A control console of folded 1.52 mm stainless sheet stands on a steel deck, and this part closes it below and is its only hold on the deck. With the datum on the deck at the middle of the console's front face, the walls leave a room from x = −323.5 to 323.5 and y = 1.5 to 266.5 mm with 2 mm radii in the corners, and the deck has M8 threads at x = −268 and 218, y = 73 and 213, whose screws also clamp the feet of a 13 kg controller. People lean on the desk about 0.8 m over the deck, the whole station is lifted and trucked between halls, and we build 200 a year.

Everything that pushes the console over goes through four screws, so the floor has to be stiffer than the walls. I take 3.04 mm sheet, twice the walls' thickness and eight times as stiff in bending. It is stainless 304 like the walls, so the two weld together without a coating.

The blank is laser-cut and stays flat. It fills the room between the walls, 647 × 265 mm, and so squares the folded shell while it is welded. Its corners have 3 mm radii, which clear the shell's 2 mm bends. Four Ø9 holes match the deck's threads, and their play takes up the distortion from welding.

The model, in build123d:

```python
"""Console floor."""

from collections import namedtuple
from build123d import *

CLEARANCE = {2: 2.4, 2.5: 2.9, 3: 3.4, 4: 4.5, 5: 5.5, 6: 6.6, 8: 9, 10: 11, 12: 13.5, 16: 17.5}
HEAD = {2: 3.8, 2.5: 4.5, 3: 5.5, 4: 7, 5: 8.5, 6: 10, 8: 13, 10: 16, 12: 18}  # ISO 4762
SHEET = 1.52
CONSOLE_WIDTH = 650
CONSOLE_BACK = -490
SHELL_FRONT = -758
FLOOR_THICK = 3.04
CONTROLLER, CONTROLLER_AT = (450, 210, 265), (-25, -615)
FLIP = Rot(180, 0, 0)
Holes = namedtuple("Holes", "places d depth blind thread pitch thread_depth cbore cbore_depth csk reamed", defaults=(False, 0, 0, 0, 0, 0, 0, False))


def spots(points, z=0, under=False):
    return [Pos(x, y, z) * (FLIP if under else Pos()) for x, y in points]


def corners(width, height, centre=(0, 0)):
    return [(centre[0] + i * width / 2, centre[1] + k * height / 2) for i, k in ((1, 1), (-1, 1), (-1, -1), (1, -1))]


def passing(places, m, depth, sunk=0, countersunk=False):
    return Holes(places, CLEARANCE[m], depth, cbore=HEAD[m] + 0.5 if sunk else 0, cbore_depth=sunk, csk=2.24 * m + 0.4 if countersunk else 0)


def outline(points, plane=Plane.XY, radius=0):
    with BuildSketch(plane) as sketch:
        with BuildLine():
            Polyline(*points, close=True)
        make_face()
        if radius:
            fillet(sketch.vertices(), radius)
    return sketch.sketch


def half_section(points, plane=Plane.XZ):
    """The sketch that a piece is revolved from: (diameter, z)."""
    return outline([(d / 2, z) for d, z in points], plane)


def drill(*groups):
    """Cuts holes into the piece that is being built. Threads are plain, at the major diameter."""
    for h in groups:
        wall = [(h.d, 0)]
        if h.thread:
            wall = [(h.thread, 0), (h.thread, -h.thread_depth)] + [(h.d, -h.thread_depth)] * (h.depth > h.thread_depth)
        elif h.cbore:
            wall = [(h.cbore, 0), (h.cbore, -h.cbore_depth), (h.d, -h.cbore_depth)]
        elif h.csk:
            wall = [(h.csk + 1, 0.5), (h.d, (h.d - h.csk) / 2)]
        floor = [(h.d, -h.depth)] * (h.depth > h.thread_depth) + [(0, -h.depth - 0.3 * h.d * h.blind)]
        tool = Solid.revolve(half_section([(0, wall[0][1]), *wall, *floor]).face(), 360, Axis.Z)
        with Locations(*h.places):
            add(tool, mode=Mode.SUBTRACT)


def pad(width, height, radius, z=0, at=(0, 0)):
    with BuildSketch(Plane.XY.offset(z)) as sketch:
        with Locations(at):
            RectangleRounded(width, height, radius)
    return sketch.sketch


CONSOLE_BOLTS = corners(CONTROLLER[0] + 36, CONTROLLER[1] - 70, CONTROLLER_AT)
SHELL_DEPTH = CONSOLE_BACK - SHELL_FRONT

with BuildPart() as floor:
    extrude(pad(CONSOLE_WIDTH - 2 * SHEET, SHELL_DEPTH - 2 * SHEET, 3, at=(0, SHELL_DEPTH / 2)), FLOOR_THICK)
    drill(passing(spots([(x, y - SHELL_FRONT) for x, y in CONSOLE_BOLTS], FLOOR_THICK), 8, FLOOR_THICK))

result = floor.part
```
